Where a robot's upright post leaves its plastic hood, a gap remains that must be closed against dust and wiping water. The post is 76 mm across and fixed. The hood's face leans back 40 degrees from the vertical and is crowned across with a radius of 400 mm; its opening round the post is 79 mm wide and 126 mm long up the slope. A trimmed moulding mark, which may stand up by a few tenths of a millimetre, lies 3 mm above the opening's upper end and should be hidden. The part goes on from above before the neck is fitted, and must stay put without tools or glue. A thousand are needed each year.

Staying put without glue calls for something that grips the post, so this is a ring of EPDM rubber, pressed in a mould round a pin. Its bore is 74.1 mm, 2.5% under the post, and the stretch holds it.

The underside copies the hood's slope and crown, so that it lies flat all round instead of bridging the curve. On the face it reaches about 47 mm from the axis sideways, some 7 mm past the opening, and proportionally further up and down the slope. From there it tapers up to an edge 3 mm wide at the post, 7 mm above the face as measured up the post, and gives a cloth nothing to catch. In front and at the sides it sheds water. Behind the post the hood is so steep that the ring's top still falls toward the post, and water runs against the post and round it. There the bore's grip keeps it out: rubber with a modulus of about 4 N/mm², stretched by 2.5%, pulls with 0.1 N/mm², and even the 3 mm edge then presses on the post with 0.1 × 3 / 38 = 0.008 N/mm², as much as 0.8 m of water. Water that runs down the hood from above the post meets the ring's upper edge first, and has to run round it. That edge only lies on the hood, and the grip on the post doesn't seal it; whether water creeps under it to the opening must still be tried with a wet cloth on the first rings.

A shallow pocket in the underside, 0.8 mm deep and about 5 mm across, sits over the moulding mark. Without it the mark would lift the edge.

The model, in CadQuery:

```python
"""Collar. A rubber ring round the post's foot; it lies on the hood and covers its opening.

The origin lies on the floor under the middle of the robot; z points up, and the front is -y.
The post's axis stands at x = 0, y = -170, and meets the hood's face at z = 1033.
"""

import math
import cadquery as cq

BODY_R = 250
WALL = 3
SPINE_HALF = 93
KNEE_Z, KNEE_R, LEAN = 938, 110, 40
HOOD_L = 237
HOOD_CROWN = 400
COLLAR_R, COLLAR_H = 47, 7
SPRUE_MARGIN, SPRUE_POCKET_D = 3, 5  # the mark of the hood's sprue lies this far above the post's opening, under a pocket in the collar
GATE_ROOM = 0.8  # over the mark of a trimmed gate
STRETCH = 0.975  # bore of a rubber sleeve, as a share of what it grips
POST_Y = -170
POST_D = 76
FAR = 600


def sin(angle):
    return math.sin(math.radians(angle))


def cos(angle):
    return math.cos(math.radians(angle))


def tan(angle):
    return math.tan(math.radians(angle))


SLOPE = cq.Plane((0, -BODY_R, KNEE_Z), xDir=(1, 0, 0), normal=(0, -cos(LEAN), sin(LEAN)))  # the hood's face: y runs up it


def slope_z(y, depth=0):
    """Height, at y, of the plane that lies depth under the hood's face."""
    return KNEE_Z + ((y + BODY_R) * cos(LEAN) - depth) / sin(LEAN)


def hood_section(s):
    """The hood's section at s along its middle line, which is 0 halfway round the knee."""
    bend, reach = math.radians(LEAN) * KNEE_R, KNEE_R * tan(LEAN / 2)
    part = min(max(s / bend + 0.5, 0), 1)
    lean, beyond = LEAN * part, s - (part - 0.5) * bend
    y = -BODY_R + KNEE_R * (1 - cos(lean)) + beyond * sin(lean)
    z = KNEE_Z - reach + KNEE_R * sin(lean) + beyond * cos(lean)
    crown, half = 1 / (1 / BODY_R + (1 / HOOD_CROWN - 1 / BODY_R) * part**2 * (3 - 2 * part)), SPINE_HALF + 12
    sag = crown - math.sqrt(crown**2 - half**2)
    return (
        cq.Workplane(cq.Plane((0, y, z), xDir=(1, 0, 0), normal=(0, -sin(lean), -cos(lean))))
        .moveTo(-half, -sag)
        .threePointArc((0, 0), (half, -sag))
        .lineTo(half, -60)
        .lineTo(-half, -60)
        .close()
        .val()
    )


def hood_face():
    return cq.Workplane(obj=cq.Solid.makeLoft([hood_section(s) for s in range(-120, HOOD_L + 50, 20)]))


POST_U = SLOPE.toLocalCoords(cq.Vector(0, POST_Y, slope_z(POST_Y, WALL / 2))).y
POST_OPENING = (POST_D / 2 + 1.5, POST_D / 2 / sin(LEAN) + 4)
HOOD_SPRUE = cq.Plane(SLOPE.toWorldCoords((0, POST_U + POST_OPENING[1] + SPRUE_MARGIN, 0)), SLOPE.xDir, SLOPE.zDir)


def ring(r, lift):
    plane = cq.Plane((0, POST_Y, slope_z(POST_Y) + lift), SLOPE.xDir, SLOPE.zDir)
    return cq.Workplane(plane).ellipse(r, r / sin(LEAN)).val()


pocket = cq.Solid.makeCone(
    SPRUE_POCKET_D / 2 + GATE_ROOM,
    SPRUE_POCKET_D / 2 - GATE_ROOM,
    2 * GATE_ROOM,
    pnt=HOOD_SPRUE.toWorldCoords((0, 0, -GATE_ROOM)),
    dir=HOOD_SPRUE.zDir,
)
bore = cq.Workplane("XY", origin=(0, POST_Y, KNEE_Z)).circle(STRETCH * POST_D / 2).extrude(FAR / 2, both=True)

collar = (
    cq.Workplane(obj=cq.Solid.makeLoft([ring(COLLAR_R + 0.5, -COLLAR_H), ring(COLLAR_R - 1.5, COLLAR_H / 3), ring(POST_D / 2 + 2, COLLAR_H)]))
    .cut(hood_face())
    .cut(cq.Workplane(obj=pocket))
    .cut(bore)
)

result = collar
```
